A dressed android needs hips that hold up a cotton skirt, size M, of 0.42 kg; this is their front half. Measure from the body's upright axis, y to the back, and from the underside of a fixed 8 mm top plate. The skirt's waistband lies at z = 70 to 104 and is 220 mm wide and 178 deep at its upper edge. Below it the skirt widens to about 280 x 240 mm at the plate, with pleats. The plate's front edge, at y = -92, has M3 threads at x = ±30, z = 4. It runs from x = -45 to 45; from there the outline slants back to x = ±93 at y = -40, and goes straight back past y = 0. Its corners are rounded, by 8 mm in front and 14 mm at the sides. The rear half meets this one at y = 0. A fan blows up inside the hips, so the space round the plate must be closed, except for a 3 mm motor lead at x = 60, y = -79, whose plug sits under the plate. Ten a year; it is removed for service.

This is a thin, curved, lightly loaded shape, and ten a year won't pay for a mould. Powder-printed PA12 needs no tool and no supports, so wall, floor and posts come as one piece.

The outside follows the skirt's own form. At the waistband it fills the cloth and carries it; below, it draws in by up to about 7.5 mm to leave room for the pleats. The wall is 2.5 mm.

A floor, also 2.5 mm thick, runs from the wall to the top plate and follows its outline with a 0.5 mm gap, which keeps the fan's air inside. A 12 mm notch lets the motor lead through.

Two 11 mm posts reach from the wall to the plate's front edge. Each has a deep counterbore, so a short M3 x 10 clamps only the last 4 mm of plastic. Two screws then free the shell, and the skirt hides their holes. At the seam it stops 0.3 mm short of the middle, so the halves don't fight each other.

The model, in FreeCAD:

```python
"""Front hip shell.

Here z is counted from the ground: the top plate's underside lies at z = 898. x and y are the brief's.
"""

import math
import FreeCAD as App
import Part
from FreeCAD import Vector

SHOULDER_Z = 1266
PROFILE = (30, 60)
FRAME_Z = 85
FOOT_T = 25
POST_X, POST_Z = 78, (FRAME_Z + FOOT_T, 898)
TRAY_X = POST_X + PROFILE[0] / 2
TOP_T = 8
TOP_Y = (-92, 45)
HIP_BOLTS = 30
TOP_Z = POST_Z[1] + TOP_T
SHELL_WALL = 2.5
SEAM = 0.3
FLOOR_GAP, YAW_NOTCH = 0.5, (60, -79, 12)  # round the top plate; for cables: x, y and diameter
POST_D = 11
POST_FOOT = 4
WAISTBAND = [(968, -114, 116, -92, 96, 2.3), (1002, -110, 110, -88, 90, 2.3)]
HIP_Z = 886  # lower edge of the former
SKIRT = [(270, -245, 245, -118, 160, 2.5), (430, -221, 226, -121, 156, 2.5), (600, -194, 204, -123, 150, 2.5), (720, -171, 183, -123, 146, 2.5),
         (800, -155, 168, -121, 141, 2.5), (880, -139, 151, -114, 132, 2.6), (930, -125, 135, -103, 116, 2.6), *WAISTBAND]
PLEAT = 4
Y, Z = Vector(0, 1, 0), Vector(0, 0, 1)
BOTH = (1, -1)
CLEAR = {2: 2.4, 2.5: 2.9, 3: 3.4, 4: 4.5, 5: 5.5, 6: 6.6, 8: 9}
COUNTERBORE = {2: 4.2, 2.5: 5.2, 3: 6.2, 4: 7.6, 6: 11, 8: 14}


def sin(degrees):
    return math.sin(math.radians(degrees))


def cos(degrees):
    return math.cos(math.radians(degrees))


def block(x0, x1, y0, y1, z0, z1):
    return Part.makeBox(x1 - x0, y1 - y0, z1 - z0, Vector(x0, y0, z0))


def bore(at, into, d, depth):
    """A plain hole."""
    return Part.makeCylinder(d / 2, depth, at, into)


def sunk(at, into, m, head, depth):
    """A clearance hole with a counterbore for a cap screw."""
    return bore(at, into, COUNTERBORE[m], head).fuse(bore(at, into, CLEAR[m], depth))


def outline(corners):
    """A face from corners (x, y, radius of the fillet there)."""
    points = [Vector(x, y, 0) for x, y, _ in corners]
    arcs = []
    for i, (x, y, radius) in enumerate(corners):
        corner = points[i]
        before = (points[i - 1] - corner).normalize()
        after = (points[(i + 1) % len(points)] - corner).normalize()
        half = before.getAngle(after) / 2
        inward = (before + after).normalize()
        run = radius / math.tan(half)
        middle = corner + inward * (radius / math.sin(half) - radius)
        arcs.append((corner + before * run, middle, corner + after * run))
    edges = []
    for i, (start, middle, end) in enumerate(arcs):
        edges.append(Part.Arc(start, middle, end).toShape())
        edges.append(Part.LineSegment(end, arcs[(i + 1) % len(arcs)][0]).toShape())
    return Part.Face(Part.Wire(edges))


def between(rows, z):
    """The row at any height, on curves through the given rows that never overshoot them."""
    k = min(max(sum(row[0] <= z for row in rows) - 1, 0), len(rows) - 2)

    def rate(i):
        i = min(max(i, 0), len(rows) - 2)
        return [(b - a) / (rows[i + 1][0] - rows[i][0]) for a, b in zip(rows[i], rows[i + 1])]

    def slope(i):
        return [2 * p * q / (p + q) if p * q > 0 else 0 for p, q in zip(rate(i - 1), rate(i))]

    h = rows[k + 1][0] - rows[k][0]
    t = (z - rows[k][0]) / h
    if not 0 <= t <= 1:
        return [a + t * h * p for a, p in zip(rows[k], rate(k))]
    return [(1 + 2 * t) * (1 - t) ** 2 * a + t * (1 - t) ** 2 * h * p + t * t * (3 - 2 * t) * b + t * t * (t - 1) * h * q
            for a, b, p, q in zip(rows[k], rows[k + 1], slope(k), slope(k + 1))]


def on_form(rows, z, angle, grow=0):
    """A point on a form, or a wall's thickness outside it."""
    _, *sides, full = between(rows, z)
    steep = [math.hypot(1, b - a) for a, b in zip(between(rows, z - 0.5)[1:5], between(rows, z + 0.5)[1:5])]
    x0, x1, y0, y1 = [s + way * grow * min(k, 4) for s, k, way in zip(sides, steep, (-1, 1, -1, 1))]
    reach = (abs(cos(angle)) ** full + abs(sin(angle)) ** full) ** (-1 / full)
    return Vector((x0 + x1 + (x1 - x0) * reach * cos(angle)) / 2, (y0 + y1 + (y1 - y0) * reach * sin(angle)) / 2, z)


def heights(rows, count, low=None, high=None):
    """Heights at even steps along a form's outline."""
    low, high = rows[0][0] if low is None else low, rows[-1][0] if high is None else high
    fine = [between(rows, low + (high - low) * k / 600) for k in range(601)]
    run = [0]
    for a, b in zip(fine, fine[1:]):
        run.append(run[-1] + math.hypot(b[0] - a[0], max(abs(v - u) for u, v in zip(a[1:5], b[1:5]))))
    return [min(zip(run, fine), key=lambda pair: abs(pair[0] - run[-1] * k / (count - 1)))[1][0] for k in range(count)]


def round_about(count):
    """Even angles, beginning at the back."""
    return [97 + 360 * k / count for k in range(count)]


def lofted(point, levels, angles):
    """A smooth solid through the closed curves that point(z, angle) draws."""
    steps = [*angles, angles[0] + 360]
    wires = []
    for z in levels:
        curve = Part.BSplineCurve()
        curve.interpolate(Points=[point(z, a) for a in angles], PeriodicFlag=True, Parameters=steps)
        wires.append(Part.Wire([curve.toShape()]))
    return Part.makeLoft(wires, True, False, False, 8)


def hump(offset, width):
    return math.exp(-(offset / width) ** 2)


def pushed(point, amount):
    """The point moved away from the upright axis."""
    return point + Vector(point.x, point.y, 0).normalize() * amount


def top_outline():
    front, back = TOP_Y
    return outline([(-TRAY_X, back, 14), (-TRAY_X, -40, 14), (-45, front, 8), (45, front, 8), (TRAY_X, -40, 14), (TRAY_X, back, 14)])


def standoff(shell, form, seat, way, thread):
    """A post from a shell to the frame, with a deep counterbore for its screw."""
    post = Part.makeCylinder(POST_D / 2, 150, seat, way).common(form)
    return shell.fuse(post).cut(sunk(seat + way * 150, -way, thread, 150 - POST_FOOT, 150))


def hip_form(grow):
    past = 2 if grow else 0
    room = lambda z: -2 * PLEAT * (1 - hump(max(0, WAISTBAND[0][0] - z), 50))  # for the pleats
    return lofted(lambda z, a: pushed(on_form(SKIRT, z, a, grow), room(z)), heights(SKIRT, 14, HIP_Z - past, SKIRT[-1][0] + past), round_about(40))


way, floor = -Y, POST_Z[1]
hollow = hip_form(-SHELL_WALL).cut(block(-200, 200, -200, 200, floor, floor + SHELL_WALL))
shell = hip_form(0).cut(hollow)

opening = top_outline().makeOffset2D(FLOOR_GAP)
opening.translate(Z * floor)
shell = shell.cut(opening.extrude(Z * SHELL_WALL))
x, y, d = YAW_NOTCH
shell = shell.cut(bore(Vector(x, y, floor), Z, d, SHELL_WALL))
shell = shell.cut(block(-200, 200, -SEAM, 200, 0, SHOULDER_Z))

form = hip_form(-1)
for s in BOTH:
    shell = standoff(shell, form, Vector(s * HIP_BOLTS, TOP_Y[0], TOP_Z - TOP_T / 2), way, 3)

result = shell.removeSplitter()
Part.show(result)
```
